The rotor core of a servo motor is built from two equal stacks, each 10.5 mm long, on one shaft. This sheet forms both. It carries the magnets and leads their flux from pole to pole.

- Shaft seat: knurled, ground to 16.06 mm over the crests; the sheets are pressed on.
- Eight magnets a stack, flat underneath, 9.2 wide and 3 thick, with edges rounded to 0.3. Their crowns must lie 14.9 mm from the axis over a 0.05 mm glue line.
- Magnets must find their places without a jig, and must not slide sideways under a peak torque of 1.78 N m shared by sixteen.
- Speed up to 5,000 rpm, so the magnet seats must run true to the bore.
- Each stack must hold together before pressing.
- The stacks stand back to back, turned 7.5° against each other, with their pegs outward. A balance plate lies on each outer end; its four 1.5 mm holes at 10.5 mm radius take the end sheet's pegs.
- 4,200,000 sheets a year.

The magnet seats follow from the running radius: 14.9 − 3 − 0.05 = 11.85 mm, so the sheet is an octagon 23.7 mm across flats. Each flat is 9.3 wide and leaves 0.05 beside the magnet.

Between the flats stand ribs 0.7 mm high. They place the magnets and back up the glue against 1.78/(0.0119 x 16) = 9 N a magnet. They stay low, since taller iron between the poles would leak flux.

The bore is 16 mm, for 0.06 of grip on the knurl. That leaves 3.85 mm of steel under each magnet for the flux to turn in.

M400-50A is stamped at 0.5 mm, 21 sheets to a stack. Bore and outline are cut in one stroke, so the seats run true. Four half-sheared pegs, 1.2 mm wide, lock the sheets together. They sit at 10.5 mm radius under the ribs, where the section is deepest.

CAD program (FreeCAD, mm):

```python
"""Rotor lamination. Eight flats for the magnets, with a locating rib between each two"""

import FreeCAD as App
import Part
from FreeCAD import Vector
from math import cos, radians, sin, tan

CORE_SEAT_D = 16
SHEET_T = 0.5
INTERLOCK_D = 1.2
INTERLOCK_H = 0.25
POLES = 8
ROTOR_AF = 23.7
MAGNET_W = 9.2
ROTOR_RIB_H = 0.7
GLUE_LINE = 0.05
ROTOR_INTERLOCK_R = 10.5
POLE_ANGLE = 360 / POLES


def polar(radius, angle):
    return radius * cos(radians(angle)), radius * sin(radians(angle))


def turned(point, angle):
    c, s = polar(1, angle)
    return point[0] * c - point[1] * s, point[0] * s + point[1] * c


QUARTERS = (0, 90, 180, 270)
ROTOR_INTERLOCKS = [polar(ROTOR_INTERLOCK_R, a + POLE_ANGLE / 2) for a in QUARTERS]


def outline(corners):
    """A face through corners (u, v, radius), each one rounded."""
    points = [Vector(u, v, 0) for u, v, radius in corners]
    arcs = []
    for i, (u, v, radius) in enumerate(corners):
        corner = points[i]
        back = (points[i - 1] - corner).normalize()
        ahead = (points((i + 1) % len(points)) if callable(points) else points[(i + 1) % len(points)]) - corner
        ahead.normalize()
        inward = (back + ahead).normalize()
        half = back.getAngle(ahead) / 2
        reach = radius / tan(half)
        middle = corner + inward * (radius / sin(half) - radius)
        arcs.append((corner + back * reach, middle, corner + ahead * reach))
    edges = []
    for i, (start, middle, end) in enumerate(arcs):
        edges.append(Part.LineSegment(arcs[i - 1][2], start).toShape())
        edges.append(Part.Arc(start, middle, end).toShape())
    return Part.Face(Part.Wire(edges))


def discs(places, d, h, z=0):
    return [Part.makeCylinder(d / 2, h, Vector(x, y, z)) for x, y in places]


def interlocked(sheet, places):
    """A sheet with pegs above and pits below."""
    sheet = sheet.multiFuse(discs(places, INTERLOCK_D, INTERLOCK_H, SHEET_T)).removeSplitter()
    return sheet.cut(discs(places, INTERLOCK_D, INTERLOCK_H))


flat, seat = ROTOR_AF / 2, MAGNET_W / 2 + GLUE_LINE
pole = [(flat + ROTOR_RIB_H, -seat, 0.3), (flat, -seat, 0.25), (flat, seat, 0.25), (flat + ROTOR_RIB_H, seat, 0.3)]
section = outline([(*turned(c, k * POLE_ANGLE), c[2]) for k in range(POLES) for c in pole])
sheet = section.extrude(Vector(0, 0, SHEET_T)).cut(Part.makeCylinder(CORE_SEAT_D / 2, SHEET_T))

result = interlocked(sheet, ROTOR_INTERLOCKS)
Part.show(result)
```
